Closing the leg side of a strapped-on sensor, this plate carries a 2 mm skin pad and keeps four strap bars in their seats; a strap may pull 100 N down over its edge. In mm, with z outward from the skin, it lies against a tray at z 4.2, inside a leaf-shaped rim 230 × 65 clear; ten 2 mm screws enter the tray at (−26.8,−106.9), (−21.9,−58.8), (20.9,−60.9), (−29.1,0.2), (23.4,−4.3), (−25.3,26.8), (23.7,17.5), (−9.3,85.4), (25.4,80.6) and (20.6,111.7), and six 5 mm screw heads at (−25.6,−100.1), (14.8,−71.1), (8,102.8), (−20.5,−65.9), (−26.3,8.6) and (22.6,2.8) must stay reachable. The 2 × 44 bars lie at z 6.4, 8.4 inside the rim at (−32.5,−29.6), (−22,59.8), (30.2,−32) and (30.5,50), square across straps that head 185°, 165°, 0° and 0°. A charging head of 31 × 11 rests over contacts at z 1.8 at (3.8,52.8), turned −9°, with pins 1 to 1.5 proud; the contacts' round-ended body, 28.2 × 8.2, stands in the plate's port at the same place and turn; a reset switch behind the tray is pressed with a pin at (−0.8,23.6); sweat reaches everything; 2,000 are needed yearly.

The hard case is the strap that pulls down over the edge and bends the plate between its screws. I make it 2.2 mm thick in glass-filled PBT, injection moulded, and estimate under 0.6 of its strength at 100 N; to be tested. A 0.5 mm chamfer eases the webbing over that edge.

Lugs 1.8 mm square stand under both ends of each bar with 0.1 mm of play, so no bar can drop from its seat.

On the leg side a lip 0.6 mm high borders the pad. A ring of the same height surrounds the port: the charging head rests on it at z 1.4, 0.4 mm before the contacts, and the pins are pressed in by 0.6 to 1.1 mm. A raised bar beside it shows which way the head goes. These edges are broken by 0.3 mm. The two middle wells, of 5.2 mm, pass their screw heads with 0.1 mm a side. The heads follow the cover, which may shrink unlike tray and plate by up to 0.3 mm toward the tips, where a head would catch on such a well by up to 0.2 mm; so the first four wells are 5.8 mm, which leaves 0.1 mm even then. All six open to 6.2 mm toward the pad, since wider mouths would come too near the lip. There are also a 1.5 mm pinhole and six 1 mm holes.

The model, in FreeCAD:

```python
"""Back plate."""

import math
import FreeCAD as App
import Part
from FreeCAD import Vector

DRAFT = 2
CORE_DRAFT = 1  # bosses, ribs and holes
RIM = [(30.5, 50), (30.4, 20), (30.3, -10), (30.1, -35), (28.7, -55), (24.6, -70), (16, -83), (3, -97.4),
       (-11, -110.8), (-21, -114.9), (-30, -111.8), (-35.8, -104), (-37.1, -94), (-33.5, -83.5), (-28.2, -72.5), (-26.7, -63),
       (-28.7, -50), (-32.2, -33), (-34.8, -13), (-33, 10), (-28.2, 36), (-22.5, 58), (-17.2, 77), (-12.8, 90),
       (-6.2, 100), (5, 108.6), (15, 115.5), (21.5, 117.7), (27.3, 114.6), (30.2, 107), (30.5, 95), (30.5, 75)]
FIT = 0.2  # added to the port's length and width
PAD_T = 2  # squeezed to half, it still stands 0.4 proud of lip, port ring and key bar
LIP_W, LIP_H, LIP_R = 1.2, 0.6, 0.3  # the plate's lip round the pad
LIP_Z = PAD_T - LIP_H
PLATE_T = 2.2  # glass-filled, like the base: 100 N on one tab bends it to under 0.6 of its strength
BASE_Z = PAD_T + PLATE_T
PLAY = 0.25  # a side, round base, plate and pad
END_PLAY = 0.3  # and this much more at each tip, for the scatter and the unlike shrinkage of the long mouldings
RIM_W = 1.3  # the cover's rim, where it laps base and back plate
PLATE_IN = RIM_W + PLAY + 0.1  # the plate's edge, from the rim's outline
PLATE_BREAK = 0.5  # chamfer on that edge, over which the webbing bends
WELLS = [(-25.6, -100.1), (14.8, -71.1), (8, 102.8), (-20.5, -65.9), (-26.3, 8.6), (22.6, 2.8)]
WELL_D, WELL_BREAK = 5.2, 0.5
OUTER_WELLS, OUTER_WELL_D = 4, WELL_D + 2 * END_PLAY  # the first four, whose heads shift with the cover; their mouths are no wider than the others', to clear the lip
PLATE_SCREWS = [(-26.8, -106.9), (-21.9, -58.8), (20.9, -60.9), (-29.1, 0.2), (23.4, -4.3),
                (-25.3, 26.8), (23.7, 17.5), (-9.3, 85.4), (25.4, 80.6), (20.6, 111.7)]
SINK_D = 4
SCREW_HOLE = 2.2
PORT_AT, PORT_TURN = (3.8, 52.8), -9
PORT_L, PORT_W = 28.5, 8.5  # takes a five-pin magnetic lead, 2.5 mm pitch
PORT_RING = 1.25
KEY_U, KEY_L, KEY_W = 9.8, 12, 2
PINHOLE_V, PINHOLE_D = -29.6, 1.5  # for the works' test, with a blunt pin, before the pad goes on; the wearer restarts the pod by putting the lead on
TINY_HOLES, TINY_D = [(u * s, v) for u, v in ((6.1, -5), (6.1, 5), (8.1, 22.8)) for s in (-1, 1)], 1
WEB_W = 38
WEB_T = 1
SLOT_W = WEB_W + 1
THREAD_PROUD = 0.15
LOW = THREAD_PROUD + WEB_T / 2  # a layer that lies on its stitches
TAIL_Z = BASE_Z + LOW  # both ends of a tab are folded under it and sewn
BAR_IN = 8.4
BAR_D = 2
BAR_L = 44
BAR_PLAY = 0.1
BAR_LOOP = (BAR_D + BAR_PLAY + WEB_T) / 2
BAR_Z = TAIL_Z + BAR_LOOP
KEEPER = 1.8  # lugs on the plate hold the bar's ends in their seats
RING_TABS = [(-32.5, -29.6, 185), (-22, 59.8, 165)]  # x, y on the rim, direction: calf, shin
SOCKET_TABS = [(30.2, -32, 0), (30.5, 50, 0)]


def slope(degrees):
    return math.tan(math.radians(degrees))


def spot(x, y, turn=0):
    return App.Placement(Vector(x, y, 0), App.Rotation(Vector(0, 0, 1), turn))


def points(place, spots):
    """Plan positions in the pod of spots that are given in a turned frame."""
    return [tuple(place.multVec(Vector(u, v, 0)))[:2] for u, v in spots]


PORT = spot(*PORT_AT, PORT_TURN)
TABS = [spot(*tab) for tab in RING_TABS + SOCKET_TABS]
PINHOLE, = points(PORT, [(0, PINHOLE_V)])


def outline(inset, z, short=0.0):
    """The rim's outline at height z, moved in by inset and by short more at each tip."""
    curve = Part.BSplineCurve()
    curve.interpolate([Vector(x, y, 0) for x, y in RIM], PeriodicFlag=True)
    line, count, spots = curve.toShape(), 104, []
    tip = max(y for _, y in RIM)
    for k in range(count):
        at = line.getParameterByLength(line.Length * k / count)
        p = line.valueAt(at)
        inward = line.tangentAt(at).cross(Vector(0, 0, 1))
        spots.append(Vector(p.x, p.y * (1 - short / tip), z) + inward * inset)
    moved = Part.BSplineCurve()
    moved.interpolate(spots, PeriodicFlag=True, Parameters=[float(k) for k in range(count + 1)])
    return Part.Wire([moved.toShape()])


def post(x, y, z0, z1, d, draft=CORE_DRAFT):
    """A round boss or core pin, d across at z0 and drafted toward z1; a negative draft widens it."""
    height = abs(z1 - z0)
    way = Vector(0, 0, math.copysign(1, z1 - z0))
    return Part.makeCone(d / 2, d / 2 - height * slope(draft), height, Vector(x, y, z0), way)


def slot(length, width, z):
    """A round-ended outline along y at height z."""
    r, s = width / 2, (length - width) / 2
    a, b, c, d = Vector(r, -s, z), Vector(r, s, z), Vector(-r, s, z), Vector(-r, -s, z)
    return Part.Wire([Part.LineSegment(a, b).toShape(),
                      Part.Arc(b, Vector(0, s + r, z), c).toShape(),
                      Part.LineSegment(c, d).toShape(),
                      Part.Arc(d, Vector(0, -s - r, z), a).toShape()])


def oval(place, length, width, z0, z1, draft=CORE_DRAFT):
    """A round-ended prism along the place's y, drafted from z0 toward z1."""
    less = 2 * abs(z1 - z0) * slope(draft)
    prism = Part.makeLoft([slot(length, width, z0), slot(length - less, width - less, z1)], True, True)
    return prism.transformed(place.toMatrix())


def rectangle(length, width, z):
    x, y = length / 2, width / 2
    return Part.makePolygon([Vector(-x, -y, z), Vector(x, -y, z), Vector(x, y, z), Vector(-x, y, z), Vector(-x, -y, z)])


def block(place, length, width, z0, z1, draft=CORE_DRAFT):
    """A square prism, length along the place's x, drafted from z0 up to z1."""
    less = 2 * (z1 - z0) * slope(draft)
    prism = Part.makeLoft([rectangle(length, width, z0), rectangle(length - less, width - less, z1)], True, True)
    return prism.transformed(place.toMatrix())


def plate_blank():
    """The back plate before its holes: lip, port ring and key bar on the leg side, all with broken edges, and the bars' keepers on the other."""
    edge_z, soft_z = BASE_Z - PLATE_BREAK, LIP_Z + LIP_R
    lip = PLATE_IN + (edge_z - soft_z) * slope(DRAFT)
    edge = [(lip + LIP_R, LIP_Z), (lip, soft_z), (PLATE_IN, edge_z), (PLATE_IN + PLATE_BREAK, BASE_Z)]
    bed = [(PLATE_IN + LIP_W - LIP_R, LIP_Z), (PLATE_IN + LIP_W - 0.05, soft_z), (PLATE_IN + LIP_W, PAD_T)]
    ridges = []
    for ridge in (oval(PORT, PORT_L + 2 * PORT_RING, PORT_W + 2 * PORT_RING, PAD_T, LIP_Z, DRAFT),
                  oval(PORT * spot(KEY_U, 0), KEY_L, KEY_W, PAD_T, LIP_Z, DRAFT)):
        ridges.append(ridge.makeFillet(LIP_R, [e for e in ridge.Edges if abs(e.CenterOfMass.z - LIP_Z) < 0.01]))
    keepers = [block(tab * spot(-BAR_IN, way * (SLOT_W + BAR_L + 2 * PLAY) / 4), KEEPER, KEEPER, BASE_Z, BAR_Z - BAR_D / 2 - BAR_PLAY, 10)
               for tab in TABS for way in (-1, 1)]
    plate = Part.makeLoft([outline(inset, z, short=END_PLAY) for inset, z in edge], True, True)
    plate = plate.cut(Part.makeLoft([outline(inset, z, short=END_PLAY) for inset, z in bed], True, True))
    return plate.fuse(ridges + keepers).removeSplitter()


def plate_cores():
    """The port's opening and the wells, with their lead-ins, the small holes and the countersinks."""
    holes = [(p, TINY_D) for p in points(PORT, TINY_HOLES)] + [(PINHOLE, PINHOLE_D)]
    wells = [(at, OUTER_WELL_D if k < OUTER_WELLS else WELL_D) for k, at in enumerate(WELLS)]
    lead_in = PORT_L + FIT + 2 * LIP_R, PORT_W + FIT + 2 * LIP_R
    return [oval(PORT, PORT_L + FIT, PORT_W + FIT, LIP_Z, BASE_Z).fuse(oval(PORT, *lead_in, LIP_Z, LIP_Z + 2 * LIP_R, 45)),
            *[post(x, y, BASE_Z, PAD_T, d, -CORE_DRAFT).fuse(post(x, y, PAD_T, PAD_T + 1, WELL_D + 2 * WELL_BREAK, 45)) for (x, y), d in wells],
            *[post(x, y, BASE_Z, PAD_T, d, -CORE_DRAFT) for (x, y), d in holes],
            *[post(x, y, BASE_Z, PAD_T, SCREW_HOLE, -CORE_DRAFT).fuse(post(x, y, PAD_T, PAD_T + 1, SINK_D, 45)) for x, y in PLATE_SCREWS]]


result = plate_blank().cut(plate_cores())
Part.show(result)
```
